Each arm of a rock gripper has a 5 mm steel shaft that a wire rope draws into a barrel. This part joins rope to shaft. Positions are along the barrel, from the shaft's cross pin.

- Barrel bore: 8 mm, hard-anodised aluminium. Stroke 15 mm.
- Shaft: 4.97 mm across; its tail ends 3 mm behind the pin. The pin is a 2 mm spring pin, 10 mm long, wider before it is pressed in; its ends run in slots in the barrel.
- The shaft rolls 20° each way, and must not twist the rope.
- Rope: 1 mm, with a swaged stop 4.5 mm across and 3 mm long. A 3 mm ball is already swaged on its far end, which is threaded through this part from the front.
- Pull: up to 136 N.
- Fully out, the part must stop against a bush 9 mm ahead of the pin. Fully in, there is 9.5 mm free behind the pin.
- Dusty; 32 a year.

The rope must pull the shaft yet not turn with it, so the part is a piston in which the shaft's tail can roll. Phosphor bronze runs against both the anodised bore and the steel shaft. It is turned, then cross-milled.

The piston is 7.94 mm across and 18 mm long, reaching 9 mm either side of the pin: to the bush in front, and 0.5 mm short of the free end behind. A 5 mm bore takes first the rope's stop, then the shaft. The stop rests on a 2 mm floor with a 3.2 mm hole, which lets the rope's 3 mm ball through.

The pin passes through a cross slot 5.2 mm wide, enough for 20° of roll each way. Along the axis the slot is 2.5 mm, so the spring pin goes through before it is squeezed. The slot leaves about 11 mm² of bronze, which carries 136 N at 12 MPa.

The model, in build123d:

```python
"""Cable anchor. Z runs toward the bush from the rope end, 9 mm behind the pin; BARREL_R, STOP_R and ANCHOR_R count from the gripper's axis."""

from build123d import *

LEAD = 0.3  # lead-in chamfers
SHAFT_D = 5
BARREL_R = 54
BARREL_L = 43
BARREL_BORE = 8
BUSH_L = 8
BUSH_FLANGE_T = 2
STOP_R = 82
STOP_D = 2
STOP_SLOT_W = 5.2
ANCHOR_D, ANCHOR_L, ANCHOR_FLOOR, ROPE_WAY = BARREL_BORE - 0.06, 18, 2, 3.2
ANCHOR_R = BARREL_R + BARREL_L + BUSH_FLANGE_T - BUSH_L - ANCHOR_L
ROLL_SLOT_W = 2.5  # passes the stop pin before it is squeezed
UP = (Align.CENTER, Align.CENTER, Align.MIN)


def seat(d, depth=None):
    """A bore with a lead-in, at the current locations."""
    return CounterSinkHole(d / 2, d / 2 + LEAD, depth, 90)


ROLL_SLOT_Z = STOP_R + (STOP_D - ROLL_SLOT_W) / 2 - ANCHOR_R

# A piston that holds the rope's nipple and draws the shaft by its stop pin; the shaft's tail rolls in it, and leaves the wire rope untwisted
with BuildPart() as anchor:
    Cylinder(ANCHOR_D / 2, ANCHOR_L, align=UP)
    Hole(ROPE_WAY / 2)
    chamfer(anchor.edges().filter_by(GeomType.CIRCLE), LEAD)
    with Locations((0, 0, ANCHOR_L)):
        seat(SHAFT_D, ANCHOR_L - ANCHOR_FLOOR)
    with BuildSketch(Plane.XZ), Locations((0, ROLL_SLOT_Z)):
        SlotOverall(STOP_SLOT_W, ROLL_SLOT_W)
    extrude(amount=ANCHOR_D, both=True, mode=Mode.SUBTRACT)

result = anchor.part
```
